Please tie together the upper ends of four things on the robot's carriage: a mast, two guide bars and a ball screw. 12 a year, dry hall.

Mast and bars end level; the screw runs on 20 mm higher, into its bearing unit. Datum is the middle of the mast's front face, y to the rear. The mast is 76.2 x 50.8 mm with M8 threads at (±20, 25.4). The guide bars, 15.9 x 25.4 mm, have an M6 thread each at (±49.7, -75.8). The screw's upper bearing unit sits on top at (-112, 53.3): 57 mm pilot, 68 mm square flange, four M6 on 70 mm at 45°. It takes no thrust.

A rubber buffer with an M6 stud hangs below at (22, -33.7). The arm's drive can run into it with 3.8 kN upward. When it does, a cable tower stands up past your part, from x = -68 to -20 and from y = 64 rearward.

Mast and bars end at one height, so one flat plate can join them and carry the screw's bearing. I laser-cut it from 12.7 mm 6061, then drill, tap and anodise it. Aluminium keeps weight off the top of a moving carriage.

The buffer's push is the main load. The plate spans 101 mm between the guide bars' and the mast's screws, with the buffer between them. 3.8 kN gives about 93 N m there, and a section 120 x 12.7 mm sees roughly 29 MPa.

Toward the screw the plate grows an ear, 78 mm wide, with a 57.4 mm hole for the bearing's pilot and its four threads round it. Behind the mast I cut the outline back to the mast's rear face. The cable tower then passes 13 mm behind the plate and 6 mm beside the ear. Clearance holes, 9 mm for the mast and 6.6 mm for the bars, take up small errors when everything is lined up.

The model, in CadQuery:

```python
"""Mast head. The origin lies 184.7 mm in front of the middle of the mast's front face, level with the mast's upper end; y runs to the rear."""

import cadquery as cq

T13 = 12.7
T19 = 19.05
T25 = 25.4
CLEAR = {3: 3.4, 4: 4.5, 5: 5.5, 6: 6.6, 8: 9, 10: 11, 12: 13.5, 16: 17.5}  # ISO 273 medium
RAIL30_TOP = 45
RAIL20_TOP = 30

UPRIGHT = (152.4, 101.6)
SEAT_Y = UPRIGHT[1] + T13
LINK_WIDE = 76.2
LINK_DEEP = 88.9
LUG_R = 14
LINK_HALF, LINK_BOTTOM = LINK_WIDE / 2, LUG_R - LINK_DEEP
ROLLER_D = 32
PLATE_Y = SEAT_Y + RAIL30_TOP
MAST_Y = PLATE_Y + T25
MAST = (76.2, 50.8)
RISE_Y = MAST_Y - RAIL20_TOP + LINK_BOTTOM  # the robot's arm is a chain, which stands in front of the mast with its pins at this y
SIDE_PLAY = 0.5
CHEEK_X = LINK_HALF + SIDE_PLAY + T19
GUIDE_PLAY = 0.4
GUIDE = (15.875, 25.4)
GUIDE_AT = (CHEEK_X - GUIDE[0] / 2, RISE_Y + ROLLER_D / 2 + GUIDE_PLAY + GUIDE[1] / 2)
SCREW_AT = (-112, 238)
SUPPORT_D = 57
SUPPORT_HOLES = (70 / 2, 45, 360, 4)  # radius, start angle, sweep, count
MAST_HEAD_SCREWS, HEAD_BUFFER = [(x, MAST_Y + MAST[1] / 2) for x in (-20, 20)], (22, 151)

# corners (x, y, radius)
OUTLINE = [
    (60, 92, 5),
    (60, MAST_Y + MAST[1], 10),
    (-74, MAST_Y + MAST[1], 7),
    (-74, 278, 10),
    (-152, 278, 10),
    (-152, 195, 10),
    (-60, 150, 10),
    (-60, 92, 5),
]

head = cq.Workplane("XY").polyline([(x, y) for x, y, _ in OUTLINE]).close().extrude(T13)
for x, y, radius in OUTLINE:
    head = head.edges(cq.selectors.NearestToPointSelector((x, y, T13 / 2))).fillet(radius)

head = (
    head.faces(">Z")
    .workplane(origin=(0, 0, T13))
    .pushPoints(MAST_HEAD_SCREWS)
    .hole(CLEAR[8])
    .pushPoints([(side * GUIDE_AT[0], GUIDE_AT[1]) for side in (-1, 1)])
    .hole(CLEAR[6])
    .pushPoints([HEAD_BUFFER])
    .hole(6)
    .pushPoints([SCREW_AT])
    .hole(SUPPORT_D + 0.4)
    .center(*SCREW_AT)
    .polarArray(*SUPPORT_HOLES)
    .hole(6)
)

result = head
```
